- On an excavator's arm, a cylinder eye sits on the overhanging end of an 80 mm pin. This part stops the eye working off.
- The eye is 140 mm across. Its outer face lies 1 mm inside the pin's end.
- The pin's end has two M12 threads, 22 mm deep, 17 mm either side of its axis. The pin itself is locked elsewhere.
- Sideways load: about 1 kN, from the cylinder's weight when the arm is rolled over.
- At some places the part has to pass through a 124 mm hole in a guard plate, together with the pin.
- Outdoors and underground, wet, often unscrewed.
- 40 a year.

A plain disc does this. It must be larger than the 80 mm bore to catch the eye, and smaller than 124 mm to pass the guard. At 110 mm it overlaps the eye by 15 mm all round and has 7 mm to spare in the hole.

The load is small, so stress doesn't set the thickness. I use 12 mm S355 plate because it survives hammer blows and suits an M12 × 30 screw, which then reaches 18 mm into the 22 mm thread. The disc lies on the pin's end and leaves the eye its 1 mm of play, so it needn't rub while the arm is upright. When the arm is rolled, the eye on the low side slides against the disc and rubs. Even 1 kN on the 15 mm wide ring of overlap, about 4480 mm², is only 0.2 N/mm²: it will wear the zinc off there, but hardly the 12 mm of steel.

It is cut from plate with two 13.5 mm holes, 34 mm apart. Since the pin is locked elsewhere, the disc needs no tail to stop rotation and can go on either way round. Zinc plating suits a part that is taken off often, where paint would chip under the screw heads.

The model, in CadQuery:

```python
"""Pin cap."""

import cadquery as cq

CLEAR = {4: 4.5, 6: 6.6, 8: 9, 10: 11, 12: 13.5, 16: 17.5, 20: 22}
FLAG = 12
FLAG_SPREAD = 17

FLAG_BOLTS = [(0, FLAG_SPREAD), (0, -FLAG_SPREAD)]

result = (
    cq.Workplane("XY")
    .circle(110 / 2)
    .extrude(FLAG)
    .faces(">Z")
    .workplane(origin=(0, 0, FLAG))
    .pushPoints(FLAG_BOLTS)
    .hole(CLEAR[12])
)
```
